One pin is to serve all the swinging arms, arm stops and drive supports of a tracked robot.

- It crosses a welded fork whose outer faces are 62 mm apart, or up to 1.5 mm more after welding and paint. Bores are 16 mm, in the drive supports 16.5 mm.
- Bronze bushes with a 16 mm bore swing on it through up to 21 degrees.
- Worst load, at a drive support: 4.3 kN in the middle, spread over 40 mm, carried by two lugs 10 mm thick whose outer faces are those of the fork.
- It must come out with hand tools, from one side, and take shims 1 mm thick that pick up the fork's play.
- It works in mud and water.
- 1,560 a year.

A pin that comes out from one side needs a head at one end and something removable at the other. The head is 24 mm across and 4 mm thick. At the far end a 12 mm groove takes an E-clip, which a screwdriver removes.

The groove starts 63.5 mm from the head's underside. That covers the 62 mm fork and its 1.5 mm of spread; shims fill what is left. Another 3.65 mm of shank behind the groove backs the clip.

The shank is 15.95 mm, which runs freely in 16 mm. At the drive support each lug takes 2,150 N, about 16 mm from the middle of its half of the load: 34,200 / 398 = 86 MPa in bending. 42CrMo4 carries that with a wide margin and wears well against bronze; nickel plating keeps off rust.

It is turned from bar. 1,560 a year is too few to pay for a heading tool.

The model, in CadQuery:

```python
"""Pivot pin."""

import cadquery as cq

RUN = 0.05  # running clearance, off the shaft
FRAME_GAP = 50
FRAME_T = 6
FRAME_HALF = FRAME_GAP / 2 + FRAME_T
END_PLAY = 1.5  # of pins and bushes in the welded and coated frames

start = -FRAME_HALF - 4
end = FRAME_HALF + END_PLAY + 5
lead = 0.5

head = (
    cq.Workplane("XY", origin=(0, 0, start))
    .circle(24 / 2)
    .extrude(-FRAME_HALF - start)
    .edges("%CIRCLE")
    .chamfer(lead)
)

shaft = (
    cq.Workplane("XY", origin=(0, 0, -FRAME_HALF))
    .circle((16 - RUN) / 2)
    .extrude(end + FRAME_HALF)
    .edges(">Z")
    .chamfer(lead)
)

groove = (
    cq.Workplane("XY", origin=(0, 0, FRAME_HALF + END_PLAY))
    .circle(12)
    .circle(12 / 2)
    .extrude(1.35)
)

result = head.union(shaft).cut(groove)
```
